Each time the crew changes the drone's battery, someone pushes a stiff power plug home and later pulls it out. Reckon with 100 N, fore and aft. That force mustn't reach the circuit board behind, so the fixed socket needs its own support on the frame.

Datum: the axis of a 35 mm carbon cross tube, which runs from side to side.

- The tube passes through two upright aluminium walls, 1.5 mm thick, 114 mm apart inside. Their top edges are level, 25.6 mm above the axis.
- The socket is 23 mm wide, 11 high and 15 long, and lies on its side. Its back is 15.3 mm behind the axis. Two M3 screws hold its ears, 7.8 mm behind the axis and 16 mm to each side.
- The plug comes from the front, and two thick leads leave at the back.

The tube can't be drilled here. It's dry inside the hull. Make 50 a year.

The plug pushes about 33 mm above the tube's axis, so 100 N becomes 3.3 N m that tries to roll the support round the tube. A cradle bonded over the top of the tube takes it. It is 44 mm long and covers about 120° of the tube, some 1,600 mm² of glue, which sees only about 0.2 MPa.

Wings reach out to the walls and lie on their top edges. They set the table level while the glue dries, and help against tipping as the plug goes in. They lie behind the tube's axis, so they can't help when it's pulled out, and the cradle then holds alone. A 3 mm web under the wings fits between the walls and centres the piece.

Two ribs stand right under the socket's screws and lead the force straight down into the cradle. The screws go into brass inserts in 9.5 mm bosses, as they may be undone for a new socket.

Cradle, ribs and table in one piece suit PA12 powder printing. I leave it unpainted, for bonding.

The model, in FreeCAD:

```python
"""Socket saddle. Takes the push and pull of the battery's plug.

Drawn in the hull's frame, x forward and z up: the cross tube's axis lies at x = -103.7, z = 16.4.
"""

import math
import FreeCAD as App
import Part
from FreeCAD import Vector

FAR = 400
ARM_Z = 350  # arm axes above the floor
TRIM = 9  # the hull stands nose up, so that it lies level in cruise
BOSS_D = 9.5
INSERT_BOSS_H = 7.5
INSERT_GRIP = 4
TUBE_D = 35
BOND = 0.4  # on the diameter, for epoxy
CROSS_X = 105  # the drone's two cross tubes lie so far ahead of its middle and behind it
KEEL_T = 1.5
KEEL_HALF = 58.5
AFT_WALL = 42
SADDLE_T, SADDLE_WING, SADDLE_WEB = 2, 14, 3  # a saddle lies on both walls with its wings, and its web fits between them
CRADLE_T, CRADLE_END, CRADLE_RISE = 1.6, 6, 9  # its cradle is bonded on a cross tube: wall, length beyond its ribs, and start above the axis
SOCKET_X, SOCKET_EAR = -119, (16, 9, 2.5)  # back of the battery's socket on its saddle; y of its screws, width and thickness of its ears
XT120 = (23, 11, 15)

BODY = App.Placement(Vector(0, 0, ARM_Z), App.Rotation(Vector(0, 1, 0), -TRIM))


def in_hull(x, z):
    """A point beside the standing craft, in the hull's frame."""
    p = BODY.inverse().multVec(Vector(x, 0, z))
    return p.x, p.z


CROSS_HOLES = [in_hull(x, ARM_Z) for x in (CROSS_X, -CROSS_X)]


def block(x0, x1, y0, y1, z0, z1):
    return Part.makeBox(x1 - x0, y1 - y0, z1 - z0, Vector(x0, y0, z0))


def prism(points, direction):
    """A closed outline, extruded."""
    return Part.Face(Part.makePolygon(points + points[:1])).extrude(direction)


def insert_hole(place, d=3, deep=INSERT_GRIP, room=6):
    """For a heat-set insert whose face lies at a place, with room for the screw's tip."""
    grip = Part.makeCylinder((d + 1) / 2, deep + 0.01, place - Vector(0, 0, deep))
    tip = Part.makeCylinder((d + 0.3) / 2, room, place - Vector(0, 0, room))
    return grip.fuse(tip)


def saddle(cross, level, start, end, half, rib_y):
    """A table over a cross tube, in the hull's frame. A web and two ribs stand it on its cradle, and its wings set it level on the keel's walls."""
    (x, z), cradle = cross, TUBE_D + BOND + 2 * CRADLE_T
    wing = min(x, end - SADDLE_WING / 2)
    reach, inside = math.sqrt(cradle ** 2 / 4 - CRADLE_RISE ** 2), KEEL_HALF - KEEL_T - BOND
    tip, low = rib_y + CRADLE_END, z + CRADLE_RISE

    left, right = Vector(x - reach, -tip, low), Vector(x + reach, -tip, low)
    arc = Part.Arc(left, Vector(x, -tip, z + cradle / 2), right).toShape()
    chord = Part.LineSegment(right, left).toShape()
    shell = Part.Face(Part.Wire([arc, chord])).extrude(Vector(0, 2 * tip, 0))

    ribs = []
    for y in (-rib_y, rib_y):
        outline = [(x - reach + 1, low), (x + reach - 1, low), (end, level), (start, level)]
        ribs.append(prism([Vector(px, y - SADDLE_T / 2, pz) for px, pz in outline], Vector(0, SADDLE_T, 0)))

    outline = [
        (-inside, level), (-inside, level - SADDLE_WEB), (-tip, z + TUBE_D / 2 + 1), (-tip, z),
        (tip, z), (tip, z + TUBE_D / 2 + 1), (inside, level - SADDLE_WEB), (inside, level),
    ]
    web = prism([Vector(wing - SADDLE_WEB / 2, py, pz) for py, pz in outline], Vector(SADDLE_WEB, 0, 0))

    wings = block(wing - SADDLE_WING / 2, wing + SADDLE_WING / 2, -KEEL_HALF, KEEL_HALF, level, level + SADDLE_T)
    table = block(start, end, -half, half, level, level + SADDLE_T)
    tube = Part.makeCylinder((TUBE_D + BOND) / 2, 2 * FAR, Vector(x, -FAR, z), Vector(0, 1, 0))
    return shell.multiFuse(ribs + [web, wings, table]).removeSplitter().cut(tube)


SOCKET_SEATS = [Vector(SOCKET_X + XT120[2] / 2, side * SOCKET_EAR[0], AFT_WALL + SADDLE_T) for side in (-1, 1)]

part = saddle(CROSS_HOLES[1], AFT_WALL, SOCKET_X, SOCKET_X + XT120[2], SOCKET_EAR[0] + CRADLE_END, SOCKET_EAR[0])
part = part.multiFuse([Part.makeCylinder(BOSS_D / 2, INSERT_BOSS_H, seat - Vector(0, 0, INSERT_BOSS_H)) for seat in SOCKET_SEATS])
part = part.removeSplitter()
for seat in SOCKET_SEATS:
    part = part.cut(insert_hole(seat))

result = part.removeSplitter()
Part.show(result)
```
